Above and in front of a hand mower's 125 mm reel, a cover must keep feet and plants off the blades and also tie the two side plates together. With the wheel axle as datum, rearward and upward positive, the reel's axis is at (60.7, -20.3) mm, the plates' flat inner faces are 404 mm apart, and each plate offers two holes for M5 screws from outside at (-10.1, 49.3) and (31.4, 42.8). Below these holes, up to about 32 mm above the axle, the plates bulge 6 mm inward; the blades end 24 mm short of the flat faces. A boot may press on the rear edge with 100 N without reaching the blades; the cover lives in wet grass, needs a flat top for a warning label of 164 x 45 mm, and 50,000 are made a year.

Cover and cross-member can be one pressing. I use 1.2 mm DC01, folded into a 76 mm top and a 51 mm front that drops at 68° to it. The top takes the label flat.

The ends turn down into flanges that lie against the plates. Each has two 6.4 mm holes for self-clinching M5 nuts, so the screws go in from outside without a spanner within. The holes are plugged during powder coating, since 70 µm on the wall would close them to 6.26 mm.

Both long edges are turned as lips, 9 mm in front and about 5 mm behind, which stiffen them and hide the cut edge. The rear lip stands about 6 mm off the blades. Whether it keeps clear of them under 100 N is to be tested. A raised panel of 361 x 16 mm, 1.2 mm high, stiffens the front.

The model, in OpenSCAD:

```openscad
/*
Shield.

x runs across the mower, y back along the top and z up from it, from the middle of the front ridge,
where the outer faces of top and front would meet without their bend. On the mower this ridge is
at (-26, 64) from the wheel axle, and the top falls 9 degrees toward the rear.
*/

$fn = 96;
eps = 0.01;

PLATE_X = 202;
CLINCH_HOLE = 6.4;

SHIELD_T = 1.2;
SHIELD_R = 5;
SHIELD_TOP = 76;
SHIELD_FRONT = 51;
FRONT_DROP = 68;

FRONT_LIP = 9;
FRONT_LIP_TURN = 70;
REAR_LIP = 4;
REAR_LIP_TURN = 35;

END_R = 3;
END_DEEP = 20;
SHIELD_SCREWS = [[18, -12], [60, -12]];

EMBOSS_L = 361;
EMBOSS_W = 16;
EMBOSS_R = 4;
EMBOSS_H = 1.2;
EMBOSS_AT = 24.5;
EMBOSS_TAPER = 55;

function polar(r, angle) = r * [cos(angle), sin(angle)];

// The corners of the shield's skin from lip to lip, in the side view.
function shield_line(beyond = 0) =
    let (chin = polar(SHIELD_FRONT, 180 + FRONT_DROP), rear = [SHIELD_TOP, 0])
    [
        chin + polar(FRONT_LIP + beyond, 180 + FRONT_DROP + FRONT_LIP_TURN),
        chin,
        [0, 0],
        rear,
        rear + polar(REAR_LIP + beyond, -REAR_LIP_TURN),
    ];

// Extrudes a side view across the mower, evenly to both sides.
module across(width) {
    rotate([90, 0, 90])
        linear_extrude(width, center = true)
            children();
}

module emboss() {
    slope = tan(EMBOSS_TAPER);
    hull()
        for (x = [-1, 1], y = [-1, 1])
            translate([x * (EMBOSS_L / 2 - EMBOSS_R), y * (EMBOSS_W / 2 - EMBOSS_R), -eps])
                cylinder(
                    h = EMBOSS_H + eps,
                    r1 = EMBOSS_R + eps * slope,
                    r2 = EMBOSS_R - EMBOSS_H * slope
                );
}

// All that lies under the shield's skin, taken that deep into the sheet.
module shield_form(depth) {
    half = PLATE_X - depth;
    end_r = END_R - depth;

    // Each slice is a step around the rounding of the ends.
    hull()
        for (a = [0:6:90])
            across(2 * (half - end_r * (1 - sin(a))))
                offset(r = SHIELD_R - depth - end_r * (1 - cos(a)))
                    offset(delta = -SHIELD_R)
                        polygon(shield_line(60));

    rotate([FRONT_DROP, 0, 0])
        translate([0, -EMBOSS_AT, -depth])
            emboss();
}

module trim() {
    line = shield_line();
    front = line[0];
    rear = line[4];

    across(2 * (PLATE_X + 1))
        difference() {
            polygon([
                front - polar(40, FRONT_DROP + FRONT_LIP_TURN - 90),
                front + polar(END_R, FRONT_DROP + FRONT_LIP_TURN - 90),
                [8, -END_DEEP],
                [SHIELD_TOP - 6, -END_DEEP],
                rear + polar(20, 90 - REAR_LIP_TURN),
                [-60, 20],
            ]);
            for (p = SHIELD_SCREWS)
                translate(p)
                    circle(d = CLINCH_HOLE);
        }
}

difference() {
    intersection() {
        shield_form(0);
        trim();
    }
    shield_form(SHIELD_T);
}
```
